Joins a gearmotor to the front of a worm gearbox, on their common axis.

- Gearhead: 42 mm round; pilot 28 mm across, 2 mm high; four M4 threads on a 35 mm circle; shaft 12 mm, 30 mm long, with a key reaching 7.5 mm from the axis.
- Gearbox front: a 44 mm square face with M4 threads at the corners of a 36 mm square.
- The shaft enters a socket 20 mm deep, whose mouth lies 0.5 mm behind that face. It must not touch bottom. The socket centres the motor.
- A ring of 30 mm bore and 34.8 mm outside presses on the plate with the worm's thrust: 2.9 kN at peak torque, 4 kN when the clutch slips.
- The gearmotor has to come off without opening the gearbox.

Shaft and socket set the thickness. At 10 mm, 20 mm of shaft stand out and stop 0.5 mm short of the socket's floor. That thickness also suits the thrust, which tries to lift the plate off its four corner screws with 1 kN each.

The outline repeats the gearbox's 44 mm face. The plate goes onto the gearhead first. A 28.1 mm recess, 2.5 mm deep, takes the pilot, and four screws sit in counterbores 4.5 mm deep, below the face that meets the gearbox. Their circle is turned 20° from the plate's sides, which leaves 1.8 mm of metal between counterbores and plate edge, where an unturned circle would leave 0.75 mm, and still 6 mm between counterbores and corner holes.

The corner screws go in from the motor's side, where their heads just pass the round gearhead. Their 4.5 mm holes let the plate shift until the shaft has centred itself; then they are tightened. An 18 mm bore passes shaft and key.

The plate is also all that keeps the worm from sliding out forward. With it off, a load on the gearbox's output pushes the worm out, and the robot's flippers, which the gearbox turns, drop with whatever rests on them. Before the corner screws are loosened, the robot must stand on its tracks with the flippers resting on the ground. If the motor is dead, the self-locking worm holds the flippers where they stopped; then they, and the hull if it is raised on them, must be propped there first.

It is milled from 6061 plate from both faces.

The part in FreeCAD (millimetres):

```python
"""Motor plate. It is screwed to the gearhead first, and tightened on the case once the shaft has centred it in the socket.
z = 0 is the face on the gearhead; z points to the gearbox"""

import FreeCAD as App
import Part
from FreeCAD import Vector
from math import cos, radians, sin

LEAD_IN = 0.5
CLEARANCE = {3: 3.4, 4: 4.5, 5: 5.5, 6: 6.6, 8: 9}  # ISO 273


def polar(radius, angle):
    return radius * cos(radians(angle)), radius * sin(radians(angle))


def ring(radius, count, first=0):
    return [polar(radius, first + 360 * k / count) for k in range(count)]


def grid(dx, dy, x=0, y=0):
    return [(x + i * dx / 2, y + j * dy / 2) for i in (-1, 1) for j in (-1, 1)]


MOTOR_PILOT_L = 2
CASE_W = 44
ARM_PILOT_D = 28
ARM_MOTOR_SCREWS, MOUNT_SCREWS = ring(17.5, 4, 20), grid(36, 36)
MOUNT_T, MOUNT_BORE, MOUNT_CORNER, MOUNT_SINK_D, MOUNT_SINK = 10, 18, 3, 7.5, 4.5  # the motor's plate
RUNNING = 0.1

plate = Part.makeBox(CASE_W, CASE_W, MOUNT_T, Vector(-CASE_W / 2, -CASE_W / 2, 0))
corners = [e for e in plate.Edges if abs(e.CenterOfMass.z - MOUNT_T / 2) < 1e-6]
plate = plate.makeFillet(MOUNT_CORNER, corners)

holes = [
    Part.makeCylinder(MOUNT_BORE / 2, MOUNT_T + 2, Vector(0, 0, -1)),
    Part.makeCylinder((ARM_PILOT_D + RUNNING) / 2, MOTOR_PILOT_L + LEAD_IN + 1, Vector(0, 0, -1)),
]
for x, y in ARM_MOTOR_SCREWS:
    holes.append(Part.makeCylinder(CLEARANCE[4] / 2, MOUNT_T + 2, Vector(x, y, -1)))
    holes.append(Part.makeCylinder(MOUNT_SINK_D / 2, MOUNT_SINK + 1, Vector(x, y, MOUNT_T - MOUNT_SINK)))
for x, y in MOUNT_SCREWS:
    holes.append(Part.makeCylinder(CLEARANCE[4] / 2, MOUNT_T + 2, Vector(x, y, -1)))

for hole in holes:
    plate = plate.cut(hole)

result = plate.removeSplitter()
Part.show(result)
```
